The lid seals a pool robot's motor housing at 2 m depth and carries the pump shaft. Datum: shaft axis and the housing's sealing face; z up, x toward the motor; mm.

- Housing: bore 108.7; 113 x 3 O-ring in a 2.2 deep groove; eight 2.9 screws from below on radius 65, first at 22.5 degrees, reaching z 6.5.
- Shaft: bearing 16 x 5, seated from z 0; above it two seals 16 x 5, from z 6.5.
- Motor mount: top face z -12, screws at (26, ±30) and (0, ±34). The last two places also align the lower bearing.
- Battery: x -47 to -28, its pad pressed down to z -5. A gear of 24.6 radius turns beside it, down to z -8.5.
- The block hangs by four 3.5 screws from below, on radius 66 at 45 degrees.
- Ceiling at z 23; pump water flows inward over the lid.
- 50,000 a year.

The lid must stay flat on its O-ring and hold bearing and seals on one axis. One ABS moulding does both, with their seats formed by the two mould halves.

At 2 m the water presses the lid shut with about 200 N, so the screws mainly work against the O-ring. They stand 50 mm apart, and a 3 mm plate alone would lift between them. A hoop 7 mm high over the O-ring and eight radial ribs stiffen it. The ribs also straighten the inflow.

The bearing's seat opens downward and the seals' seat upward, with a shoulder between them. The bearing's seat is 0.08 mm tight. The seals' seat has draft: it is 0.08 mm tight at its mouth and 0.28 mm at its foot.

Four posts reach down to the mount, and the two at (0, ±34) serve as pilots for its lower bearing. Two ribs press on the battery's pad. A wall 1.6 mm thick stands between pack and gear, so the pack cannot shift into the teeth. A spigot with 0.45 mm of play centres the lid in the housing.

The model, in CadQuery:

```python
"""Motor lid. The housing's sealing face, z = 0 in the brief, lies at z = 94 (POD_Z1) here."""

import math
import cadquery as cq

DRAFT = 1.0
WALL = 3.0  # chassis, central cover, motor block
SMALL_PILOT = 2.3
SMALL_BOSS = 6.4
LARGE_CLEAR = 3.8
PRESS = 0.08
POD_Z0, POD_Z1, POD_R, FLANGE_R = 16, 94, 56, 62
LID_SCREW_R = 65
LID_EARS = 8
EAR_W = 9.6
LID_BOSS = 7
LID_RIB_H, LID_HOOP = 7, (56.6, 58.8)  # the hoop stands over the O-ring and keeps the lid flat between its screws
FIRST_EAR = 180 / LID_EARS
LID_SCREWS = [(LID_SCREW_R * math.cos(a), LID_SCREW_R * math.sin(a)) for a in (math.radians(FIRST_EAR + 360 * k / LID_EARS) for k in range(LID_EARS))]
POD_SCREW_R = 66
POD_SCREW_ANGLES = (45, 135, 225, 315)
POD_SCREWS = [(POD_SCREW_R * math.cos(a), POD_SCREW_R * math.sin(a)) for a in map(math.radians, POD_SCREW_ANGLES)]
MOUNT_PILOTS = [(0, -34), (0, 34)]
MOUNT_SCREWS = [(26, -30), (26, 30), *MOUNT_PILOTS]
MOUNT_Z = 79  # the motor's face
SHAFT_SEAT = 8
BEARING_W = 5
UPPER_BEARING = (SHAFT_SEAT, 10.6, 16)
SEAL_Z = 100.5
SEAL_OD = 16
SEAL_W = 5
SEALS = 2
SEAL_TOP = SEAL_Z + SEALS * SEAL_W + 0.5
PACK_X, PACK = -37.7, (18.8, 56, 68)  # three 18650 cells side by side
GUARD_Z, GUARD_W, GUARD_T = 79, 44, 1.6  # the lid's wall between the pack and the gear
PAD_FITTED = 2


def tan(degrees):
    return math.tan(math.radians(degrees))


def post(x, y, root, tip, d, draft=0.6):
    """A round boss or core pin along z: d across at its tip, wider toward its root."""
    way = math.copysign(1, tip - root)
    height = abs(tip - root)
    cone = cq.Solid.makeCone(d / 2 + height * tan(draft), d / 2, height, cq.Vector(x, y, root), cq.Vector(0, 0, way))
    return cq.Workplane(obj=cone)


def rib(x0, x1, y0, y1, root, tip, draft=0.6):
    """A wall or core blade along z: x0 to x1 by y0 to y1 at its tip, wider toward its root."""
    more = abs(tip - root) * tan(draft)
    return (
        cq.Workplane("XY", origin=((x0 + x1) / 2, (y0 + y1) / 2, root))
        .rect(x1 - x0 + 2 * more, y1 - y0 + 2 * more)
        .workplane(offset=tip - root)
        .rect(x1 - x0, y1 - y0)
        .loft(ruled=True)
    )


def turned(points):
    """The outline of (r, z) points, turned about z."""
    return cq.Workplane("XZ").polyline(points).close().revolve(360, (0, 0, 0), (0, 1, 0))


def pod_radius(z):
    """Of the housing's outer face."""
    return POD_R + (z - POD_Z0) * tan(DRAFT)


def ear(r, root, tip):
    """Stands out from the flange along +x, round a screw at radius r."""
    return post(r, 0, root, tip, EAR_W, DRAFT).union(rib(FLANGE_R - 2, r, -EAR_W / 2, EAR_W / 2, root, tip, DRAFT))


def make_lid():
    top, boss, spigot = POD_Z1 + WALL, SEAL_TOP, pod_radius(POD_Z1) - WALL - 0.45
    seat, seal, shoulder = (UPPER_BEARING[2] - PRESS) / 2, (SEAL_OD - PRESS) / 2, UPPER_BEARING[2] / 2 - 1.2
    (r0, r1), ribs, guard = LID_HOOP, POD_Z1 + WALL + LID_RIB_H, PACK_X + PACK[0] / 2 + 0.4

    lid = post(0, 0, POD_Z1, top, 2 * FLANGE_R, 2)
    for angle in POD_SCREW_ANGLES:
        lid = lid.union(ear(POD_SCREW_R, POD_Z1, top).rotate((0, 0, 0), (0, 0, 1), angle))
    lid = lid.union(turned([(spigot - 2.2, POD_Z1), (spigot - 2.1, POD_Z1 - 7), (spigot - 0.7, POD_Z1 - 7), (spigot - 0.15, POD_Z1 - 6.2), (spigot, POD_Z1)]))  # centres and stiffens it
    lid = lid.union(post(0, 0, top, boss, SEAL_OD + 4.6, DRAFT))
    lid = lid.union(turned([(r0 - 0.12, top), (r1 + 0.12, top), (r1, ribs), (r0, ribs)]))

    lid_ear = ear(LID_SCREW_R, POD_Z1, top).union(post(LID_SCREW_R, 0, top, POD_Z1 + LID_BOSS, SMALL_BOSS + 0.6))
    lid_rib = rib(seal + 1, LID_SCREW_R - 2.5, -0.8, 0.8, top, ribs, DRAFT)  # stiffens the lid and straightens the inflow
    for feature in (lid_ear, lid_rib):
        for k in range(LID_EARS):
            lid = lid.union(feature.rotate((0, 0, 0), (0, 0, 1), FIRST_EAR + 360 * k / LID_EARS))

    for x, y in MOUNT_SCREWS:
        lid = lid.union(post(x, y, POD_Z1, MOUNT_Z + WALL, SMALL_BOSS))
    for y in (-18, 18):  # press on the battery's pad
        lid = lid.union(rib(PACK_X - 6, guard + 0.5, y - 0.8, y + 0.8, POD_Z1, POD_Z0 + WALL + PACK[2] + PAD_FITTED))
    lead_in = (
        cq.Workplane("XZ")
        .polyline([(guard - 1, GUARD_Z), (guard + 0.9, GUARD_Z), (guard - 1, GUARD_Z + 5)])
        .close()
        .extrude(GUARD_W, both=True)
    )
    lid = lid.union(rib(guard, guard + GUARD_T, -GUARD_W / 2, GUARD_W / 2, POD_Z1, GUARD_Z).cut(lead_in))

    lid = lid.cut(turned([(0, POD_Z1), (seat + 0.3, POD_Z1), (seat, POD_Z1 + 0.4), (seat, POD_Z1 + BEARING_W), (shoulder + 0.1, POD_Z1 + BEARING_W), (shoulder, SEAL_Z),
                          (seal - 0.1, SEAL_Z), (seal, boss - 0.5), (seal + 0.3, boss), (0, boss)]))
    for x, y in MOUNT_SCREWS:
        lid = lid.cut(post(x, y, MOUNT_Z + WALL, POD_Z1 - 0.5, SMALL_PILOT - 0.2))
    for x, y in LID_SCREWS:
        lid = lid.cut(post(x, y, POD_Z1, POD_Z1 + LID_BOSS, SMALL_PILOT - 0.1))
    return lid.cut(cq.Workplane("XY", origin=(0, 0, POD_Z1)).pushPoints(POD_SCREWS).circle(LARGE_CLEAR / 2).extrude(WALL))


result = make_lid()
```
